Between a robot's upper arm and its rolling forearm sits this link. Its datum is the roll axis, x forward, with the elbow axis 50 mm below x = 0, along y. The elbow reducer bolts on at y = 26, with a 52 mm output and eight M5 threads on a 32 mm circle; a hollow stub with a 43 mm pilot and four M3 screws on a 51 mm circle sits at y = -37. The roll reducer, 70 mm across and 36 mm long, has its output face at x = 74, a 44 mm pilot and six M4 threads on a 62 mm circle. Its motor lies at y = -54, z = 19, on a bracket whose foot is at z = -8. The arm's sides are 88 mm apart, but the one at -y ends 27 mm below the roll axis. A moulded cover closes the top. Torque peaks at 82 N m at the elbow and 34 N m in roll; 1,500 a year.

The link must pass between the arm's sides, yet its motor doesn't fit there. Below, the casting is therefore 84 mm wide, with 2 mm of play on each side. Higher up it bulges out to y = -80, over the short side of the arm, and carries the motor there.

The top is open at z = -11, so that motor, belt and cables go in from above. A 7 mm web carries the roll reducer, and a barrel 2.9 mm thick closes round its body. One of its screws hides behind the rear wall; a 10 mm threaded hole, later plugged, lets the driver through.

At the elbow joint 82 N m pulls with 82 / 0.016 = 5.1 kN. Eight M5 screws at 6 kN each hold 8 × 6 × 0.15 = 7.2 kN by friction. The piece is gravity die-cast in A356 with 6 mm walls, thinned to 4 mm in the floor under the motor and to 3 mm round the elbow reducer. Slides form both reducer pockets, and the seats are then milled.

The part in build123d (millimetres):

```python
"""Elbow."""

import math
from functools import cache
from typing import NamedTuple
from build123d import *

class Disc(NamedTuple):
    """A circle that an outline wraps round; a plain (u, v, r) is a corner rounded by r."""
    u: float
    v: float
    r: float


class Holes(NamedTuple):
    """Like holes, cut from the side `way` into the face at `level`.
    Kinds: drill (through), tap, tap through, ream, ream flat (to its floor), flat (counterbore), mill (round pocket), bore (H7 seat)."""
    way: str
    level: float
    spots: list
    d: float
    depth: float
    kind: str = "drill"


class Pocket(NamedTuple):
    """A milled rectangle (u0, u1, v0, v1) with round corners."""
    way: str
    level: float
    bounds: tuple
    r: float
    depth: float


class Casting(NamedTuple):
    """A piece as it leaves its mould: the body, less what cores and slides keep free."""
    body: Part
    cores: list
    slides: list = []


class Reducer(NamedTuple):
    """A strain-wave unit: z = 0 is its output face, and the input lies toward +z."""
    name: str
    ratio: int
    d: float
    length: float
    out_d: float
    out_spots: list
    out_screw: float
    fix_spots: list
    fix_screw: float
    pilot: float
    shaft: float
    shaft_out: float
    hub: float
    grams: tuple
    bore: float = 0
    flange: float = 0
    pins: list = []


def polar(d, angles, u=0, v=0):
    return [(u + d / 2 * math.cos(math.radians(a)), v + d / 2 * math.sin(math.radians(a))) for a in angles]


def ring(d, number, first=0, u=0, v=0):
    return polar(d, [first + 360 * k / number for k in range(number)], u, v)


def grid(us, vs):
    return [(u, v) for u in us for v in vs]


def moved(spots, u, v):
    return [(a + u, b + v) for a, b in spots]


def swung(spots, degrees):
    """Spots (x, z) turned about y."""
    cos, sin = math.cos(math.radians(degrees)), math.sin(math.radians(degrees))
    return [(x * cos + z * sin, z * cos - x * sin) for x, z in spots]


def rect(u0, u1, v0, v1, r):
    return [(u0, v0, r), (u1, v0, r), (u1, v1, r), (u0, v1, r)]


def disc(d, u=0, v=0):
    return [Disc(u, v, d / 2)]


ELBOW_OFFSET = 50
AXIS = [(0, 0)]
J3_IN_ELBOW = [(0, -ELBOW_OFFSET)]
DRAFT = 1
WALL = 6
STOCK = 1
LEAD_IN = 0.4
DRILL_POINT = 0.18  # of its diameter, at 140 degrees
SEAT = 2  # depth to which a reducer's output sits in its link
BOSS = 9
PITCH = {3: 0.5, 4: 0.7, 5: 0.8, 6: 1, 8: 1.25, 10: 1.5, 16: 2}
CLEAR = {3: 3.4, 4: 4.5, 5: 5.5, 6: 6.6, 8: 9}
ORIGIN_PIN = 3  # J1 to J5 are mastered at 0 with a gauge pin through two reamed holes, J6 by its flange's dowel hole
MITRE_SHIM = (6.1, 12, 0.3)  # DIN 988, picked to set the gear's mounting distance within 0.05
STOP_PIN, J1_ORIGIN = (-51.5, 0), 11  # in J1's output ring; the origin hole lies so far under its face
WRIST_BOLTS = polar(29, (74, 106, 164, 196, 254, 286))
WRIST_DOWEL, OUTPUT_DOWEL = (polar(29, (side * 135,)) for side in (1, -1))
HAT = 24  # height of J1's output ring
REDUCER = {
    "J1": Reducer("hollow hat-type strain wave reducer size 25, 50:1, with cross-roller bearing", 50, 86, 40,
                  114, polar(106, (0, 62, 81, 99, 118, 180, 230, 256, 284, 310)), 4, ring(77, 12, 15), 4,
                  66, 38, 12, 9, (620, 1080, 330, 10), bore=29,
                  pins=[Holes("+z", HAT, [STOP_PIN], 6, 11.5), Holes("-y", -57, [(0, J1_ORIGIN)], ORIGIN_PIN, 5)]),
    "J2": Reducer("strain wave reducer size 25, 100:1, with cross-roller bearing", 100, 86, 38,
                  64, ring(42, 8, 22.5), 8, ring(77, 12, 15), 4, 60, 14, 24, 12, (760, 480, 230, 8)),
    "J3": Reducer("strain wave reducer size 20, 100:1, with cross-roller bearing", 100, 70, 28,
                  52, ring(32, 8, 22.5), 5, ring(62, 16, 11.25), 3, 48, 10, 17, 7, (380, 220, 110, 5)),
    "J4": Reducer("hollow strain wave reducer size 17, 50:1, with cross-roller bearing", 50, 70, 36,
                  52, ring(42, 8, 22.5), 4, polar(62, (0, 45, 90, 135, 180, 270)), 4, 44, 25, 14, 7, (480, 230, 150, 5), bore=19),
    "J5": Reducer("strain wave reducer size 14, 50:1, with cross-roller bearing", 50, 50, 24,
                  36, WRIST_BOLTS, 3, ring(56, 8), 3, 0, 6, 7.3, 7, (190, 85, 40, 3), flange=62, pins=[Holes("-z", 0, OUTPUT_DOWEL, 3, 4.5)]),
}
REDUCER["J6"] = REDUCER["J5"]._replace(name=REDUCER["J5"].name + " and long input shaft", fix_spots=ring(56, 6), pilot=20,
                                       shaft_out=28.5, hub=9.5 + MITRE_SHIM[2])
LINK_HALF = 42  # shoulder, elbow and spacer are as wide as each other
J3_OUTPUT, J3_WALL = 26, 20
J3_ORIGIN = [(-30, -32)]  # from J3, in the arm
LINK_TOP = 48
ELBOW_FRONT, ELBOW_BACK, ELBOW_RIM = 71, -71, -11
BULGE_FRONT = 55
BULGE_SIDE = -80
BULGE_BOTTOM = -15
ELBOW_PLAN = [(ELBOW_FRONT, LINK_HALF, 3.5), (ELBOW_BACK, LINK_HALF, 8), (ELBOW_BACK, BULGE_SIDE, 6),
              (BULGE_FRONT, BULGE_SIDE, 5), (BULGE_FRONT, -LINK_HALF, 1), (ELBOW_FRONT, -LINK_HALF, 3.5)]
ELBOW_SIDE = [(80, 10, 5), (-84, 10, 5), Disc(0, -ELBOW_OFFSET, 41), (42, -LINK_TOP, 2), (65, -LINK_TOP, 2), (80, 5 - LINK_TOP, 5)]
J4_OUTPUT = 74
J4_SEAT = J4_OUTPUT - REDUCER["J4"].length
J4_WEB = J4_SEAT - 7
ELBOW_PAD = -8
J4_BRACKET_SCREWS = grid((31, 42), (-57,))
HOOD_SCREWS = [(62, -30), (62, 15), (-46, -29)]
HOOD_POST = 42
ELBOW_BRACKET, ELBOW_EARTH = (-61, -13, ELBOW_PAD), [(-44, 29)]
J4_ORIGIN = [(-32, -25)]
J3_STUB_SCREWS = ring(51, 4, 45)
ACCESS_PLUG = (-56, 0, -31)  # lets the driver reach J4's lowest bolt
ELBOW_FAR = [Holes("+y", LINK_HALF, J3_IN_ELBOW, 72, LINK_HALF - J3_OUTPUT - SEAT, "mill"),
             Holes("+y", J3_OUTPUT + SEAT, J3_IN_ELBOW, REDUCER["J3"].out_d, SEAT, "bore"),
             Holes("+y", J3_OUTPUT, moved(REDUCER["J3"].out_spots, *J3_IN_ELBOW[0]), CLEAR[5], 8),
             Holes("+y", LINK_HALF, moved(swung(J3_ORIGIN, 90), *J3_IN_ELBOW[0]), ORIGIN_PIN, 6, "ream")]
ELBOW_NEAR = [Holes("-y", -LINK_HALF, J3_IN_ELBOW, 61, 5, "mill"),
              Holes("-y", 5 - LINK_HALF, J3_IN_ELBOW, 43, 9, "bore"),
              Holes("-y", J3_WALL - 2.5, J3_IN_ELBOW, 42, 2.5, "mill"),
              Holes("-y", 5 - LINK_HALF, moved(J3_STUB_SCREWS, *J3_IN_ELBOW[0]), 3, 8, "tap through")]
ELBOW_AHEAD = [Holes("+x", ELBOW_FRONT, AXIS, 71, ELBOW_FRONT - J4_SEAT, "mill"),
               Holes("+x", J4_SEAT, AXIS, REDUCER["J4"].pilot, 9, "bore"),
               Holes("+x", J4_SEAT, REDUCER["J4"].fix_spots, CLEAR[4], 9),
               Holes("+x", ELBOW_FRONT, J4_ORIGIN, ORIGIN_PIN, 6, "ream")]
ELBOW_BEHIND = [Holes("-x", ACCESS_PLUG[0] - 10, [ACCESS_PLUG[1:]], 13, 10, "flat"),
                Holes("-x", ACCESS_PLUG[0], [ACCESS_PLUG[1:]], 10, 8, "tap through"),
                Holes("-x", J4_WEB - 2, REDUCER["J4"].fix_spots, 8, 2, "flat")]
ELBOW_ABOVE = [Holes("+z", ELBOW_PAD, J4_BRACKET_SCREWS, 4, 7, "tap through"),
               Holes("+z", ELBOW_PAD, ELBOW_EARTH, 4, 8, "tap"),
               Holes("+z", HOOD_POST, HOOD_SCREWS[:2], 3, 6.5, "tap"),
               Holes("+z", ELBOW_PAD, HOOD_SCREWS[2:] + moved(grid((0,), (-5, 5)), *ELBOW_BRACKET[:2]), 3, 7, "tap")]


def point(axis, level, u=0, v=0):
    """The point at `level` along an axis; u and v are the other two coordinates, in the order x, y, z."""
    return Vector(*{"x": (level, u, v), "y": (u, level, v), "z": (u, v, level)}[axis[-1]])


def toward(way):
    return point(way, -1 if way[0] == "-" else 1)


def facing(way, level, u=0, v=0):
    """A place whose z points along `way`."""
    return Plane(point(way, level, u, v), x_dir=point(way, 0, 1), z_dir=toward(way)).location


def outline(corners, axis, level, inset=0):
    """Lines and arcs counterclockwise round corners and discs, drawn `inset` further in."""
    if len(corners) == 1:
        return Wire.make_circle(corners[0].r - inset, Plane(facing("+" + axis, level, *corners[0][:2])))
    wraps = [c.r if isinstance(c, Disc) else 0 for c in corners]
    normals = [math.atan2(b[1] - a[1], b[0] - a[0]) - math.acos((ra - rb) / math.dist(a[:2], b[:2]))
               for a, b, ra, rb in zip(corners, corners[1:] + corners[:1], wraps, wraps[1:] + wraps[:1])]
    arcs = []
    for k, (u, v, r) in enumerate(corners):
        turn = (normals[k] - normals[k - 1]) % math.tau
        if turn > math.pi and not wraps[k]:
            turn -= math.tau
        r = max(r - inset, 1) if turn > 0 else -max(r + inset, 1)
        back = 0 if wraps[k] else (inset + r) / math.cos(turn / 2)
        middle = normals[k - 1] + turn / 2
        u, v = u - back * math.cos(middle), v - back * math.sin(middle)
        arcs.append([point(axis, level, u + r * math.cos(t), v + r * math.sin(t)) for t in (normals[k - 1], middle, normals[k])])
    return Wire([edge for a, b in zip(arcs, arcs[1:] + arcs[:1]) for edge in (Edge.make_three_point_arc(*a), Edge.make_line(a[2], b[0]))])


def slab(corners, axis, start, end, inset=0, edge=0, draft=DRAFT):
    """An outline drawn from start to end with draft; `edge` rounds the rim of the far end."""
    taper = abs(end - start) * math.tan(math.radians(draft))
    if len(corners) == 1:
        base = Plane(facing("+-"[end < start] + axis, start, *corners[0][:2]))
        r = corners[0].r - inset
        solid = Solid.make_cone(r, r - taper, abs(end - start), base) if draft else Solid.make_cylinder(r, abs(end - start), base)
    elif draft:
        solid = Solid.make_loft([outline(corners, axis, start, inset), outline(corners, axis, end, inset + taper)], ruled=True)
    else:
        solid = Solid.extrude(Face(outline(corners, axis, start, inset)), point(axis, end - start))
    if edge:
        solid = solid.fillet(edge, [e for e in solid.edges() if abs(e.center().dot(point(axis, 1)) - end) < 0.001])
    return solid


def bosses(spots, d, axis, start, end, slot=0):
    """Drafted bosses that are d across at their ends, and longer by `slot` along v."""
    root = d + 2 * abs(end - start) * math.tan(math.radians(DRAFT))
    centres = (-slot / 2, slot / 2) if slot else (0,)
    return [slab([Disc(u, v + along, root / 2) for along in centres], axis, start, end) for u, v in spots]


def section(points):
    """A half section (r, z), to be revolved about z."""
    return Face(Wire.make_polygon([(r, 0, z) for r, z in points]))


def drilled(holes):
    """Diameter and full depth of the drill that goes before a tap or reamer."""
    if holes.kind == "ream":
        return round(holes.d - 0.2, 1), holes.depth + 0.6
    return holes.d - PITCH[holes.d], holes.depth + 3 * PITCH[holes.d]


def hole_section(holes):
    r, depth = holes.d / 2, holes.depth
    mouth = [(0, 0), (r + LEAD_IN, 0), (r, -LEAD_IN)] if holes.kind == "bore" else [(0, 0), (r, 0)]
    if holes.kind in ("tap", "ream"):
        core, deep = drilled(holes)
        return section([*mouth, (r, -depth), (core / 2, -depth), (core / 2, -deep), (0, -deep - DRILL_POINT * core)])
    return section([*mouth, (r, -depth), (0, -depth)])


def machine(*features):
    """Cuts holes and pockets into the part that is being built."""
    for f in features:
        if isinstance(f, Pocket):
            floor = f.level + (f.depth if f.way[0] == "-" else -f.depth)
            add(slab(rect(*f.bounds, f.r), f.way[1], f.level, floor, draft=0), mode=Mode.SUBTRACT)
        else:
            tool = Solid.revolve(hole_section(f), 360, Axis.Z)
            add([facing(f.way, f.level, *spot) * tool for spot in f.spots], mode=Mode.SUBTRACT)


def pour(casting):
    """Starts the part that is being built from its casting or moulding."""
    add(casting.body)
    for steel in casting.cores + casting.slides:
        add(steel, mode=Mode.SUBTRACT)


BARREL = [(-38.7, ELBOW_RIM - 3, 1), (38.7, ELBOW_RIM - 3, 1), Disc(0, 0, 38.4)]


@cache
def elbow_casting():
    tub = rect(ELBOW_BACK, ELBOW_FRONT, -LINK_HALF, LINK_HALF, 3.5)
    with BuildPart() as body:
        add(slab(ELBOW_PLAN, "z", ELBOW_RIM, -95))
        add(slab(rect(-100, 100, -120, -LINK_HALF + 0.2, 5), "z", BULGE_BOTTOM, -100, draft=-DRAFT), mode=Mode.SUBTRACT)
        add(slab(ELBOW_SIDE, "y", -100, 100, draft=0), mode=Mode.INTERSECT)
        with BuildPart():
            add(slab(BARREL, "x", J4_WEB - 5, ELBOW_FRONT + 5, draft=0))
            add(slab(rect(J4_WEB - 1.2, ELBOW_FRONT - 0.1, -50, 50, 3), "z", ELBOW_RIM - 3, 50), mode=Mode.INTERSECT)
        add(bosses(HOOD_SCREWS[:2], BOSS, "z", 10, HOOD_POST))
        add(slab(rect(8, 49, -74, -41, 3), "z", ELBOW_RIM - 1, ELBOW_PAD))
        pads = [slab(rect(-67, -55, -24, -2, 3), "z", -34, ELBOW_PAD), slab(rect(-52, -40, -40, -23, 4), "z", -60, ELBOW_PAD),
                slab(rect(-52, -26, 22, 40, 4), "z", -60, ELBOW_PAD)]
        add([pad.split(Plane.XY.offset(ELBOW_RIM - 1), Keep.TOP) for pad in pads])
    with BuildPart() as room:
        add(slab(tub, "z", ELBOW_RIM + 0.5, -95, inset=WALL))
        add(slab(ELBOW_SIDE, "y", -100, 100, inset=WALL, draft=0), mode=Mode.INTERSECT)
        add(slab(rect(J4_WEB - 2.8, 90, -60, 60, 3), "z", -100, 0), mode=Mode.SUBTRACT)
        for y0, y1, r in ((J3_WALL - 2, 60, 39), (-60, -29.5, 33)):
            with BuildPart(mode=Mode.SUBTRACT):
                add(slab([(-r - 4, -99, 1), (r + 4, -99, 1), Disc(0, -ELBOW_OFFSET - 0.2, r)], "y", -70, 70, draft=0))
                add(slab(rect(-60, 60, y0, y1, 3), "z", -100, 0), mode=Mode.INTERSECT)
        add(pads, mode=Mode.SUBTRACT)
        add(slab(rect(-66, -48, -9, 9, 3), "z", -60, -22), mode=Mode.SUBTRACT)
    slides = [slab(disc(71, *J3_IN_ELBOW[0]), "y", 100, J3_OUTPUT + SEAT + STOCK), slab(disc(70), "x", 130, J4_SEAT + STOCK)]
    return Casting(body.part, [room.part], slides)


with BuildPart() as part:
    pour(elbow_casting())
    machine(*ELBOW_FAR, *ELBOW_NEAR, *ELBOW_AHEAD, *ELBOW_BEHIND, *ELBOW_ABOVE)

result = part.part
```
